- Closes one long side of a robot car's battery bay and spaces two gearmotors off a steel frame. 800 a year, one shape for both sides.
- Datum: middle of the lower edge; y along, z up.
- Bay: floor at z 0, lid at z 25.5, end walls at y ±67.5.
- Clamped between frame and gearboxes, whose faces are 2 mm apart.
- Each gearbox has a 5.4 mm turning shaft at y ±55.3, z 12; a 4 mm peg, 1.8 mm long, at y ±44.3, z 12; and M3 bolts at y ±34.7, z 3.25 and 20.75.
- Each motor carries a fuse that reaches inward within y ±14, up to z 18.4, and flexible leads beside it. The motor must come off with them attached, the floor being removed first.
- Adhesive plug clips need a plain inner face at |y| 20 to 26, up to z 8.5.

The 2 mm gap between frame and gearbox sets the thickness, and everything else is an outline. So this is a flat laser cutting in 2 mm ABS. It is symmetrical end to end and fits either side.

It measures 134.4 × 25.5 mm, which leaves 0.3 mm to each end wall.

The main choice is how the motor wiring gets through. With a closed window, fuse and plug would have to be threaded through it. A notch open at the lower edge, 36 mm long and 19 mm high, lets them drop out. It stops at y ±18, so the clips keep their plain face from y 20.

The shaft holes are 8 mm, 1.3 mm clear of the turning shaft all round. The peg holes are 4.4 mm and the bolt holes 3.4 mm. Below the lower bolt holes 1.55 mm of plastic remains, enough for a spacer that is clamped flat.

The part in FreeCAD (millimetres):

```python
"""Side cover, drawn flat from the brief's datum: x here is the brief's y, y is its z, and z runs outward from the face on the frame."""

import FreeCAD as App
import Part
from FreeCAD import Vector

SIDES = (-1, 1)


def corners(x, y):
    return [(i * x, j * y) for j in SIDES for i in SIDES]


AXLE_Y = 55.3
AXLE_Z = 34
M3_CLEAR = 3.4
BASE_Z = 16
BASE_T = 4
FLOOR_Z = BASE_Z + BASE_T
FLOOR_T = 2
BAY_Z, LID_Z = FLOOR_Z + FLOOR_T, 47.5
BAY_H = LID_Z - BAY_Z
WALL_T = 2
TAB_PLAY = 0.4
COVER_L, COVER_NOTCH = 134.4, (36, 38, 2)  # open at the lower edge, so that a motor comes off with its fuse, lead and plug
SHAFT_HOLE = 8
BOLT_Y, BOLT_Z, PEG_Y, PEG_D = 20.6, 8.75, 11, 4
MOTOR_BOLTS = [(y, AXLE_Z - BAY_Z + z) for y, z in corners(AXLE_Y - BOLT_Y, BOLT_Z)]


def hole(x, y, d):
    return Part.makeCylinder(d / 2, WALL_T, Vector(x, y, 0))


cover = Part.makeBox(COVER_L, BAY_H, WALL_T, Vector(-COVER_L / 2, 0, 0))

notch_l, notch_h, notch_r = COVER_NOTCH
notch = Part.makeBox(notch_l, notch_h, WALL_T, Vector(-notch_l / 2, -notch_h / 2, 0))
notch = notch.makeFillet(notch_r, [e for e in notch.Edges if e.BoundBox.ZLength > WALL_T / 2])

cuts = [notch]
for side in SIDES:
    cuts.append(hole(side * AXLE_Y, AXLE_Z - BAY_Z, SHAFT_HOLE))
    cuts.append(hole(side * (AXLE_Y - PEG_Y), AXLE_Z - BAY_Z, PEG_D + TAB_PLAY))
for x, y in MOTOR_BOLTS:
    cuts.append(hole(x, y, M3_CLEAR))

result = cover.cut(cuts)
Part.show(result)
```
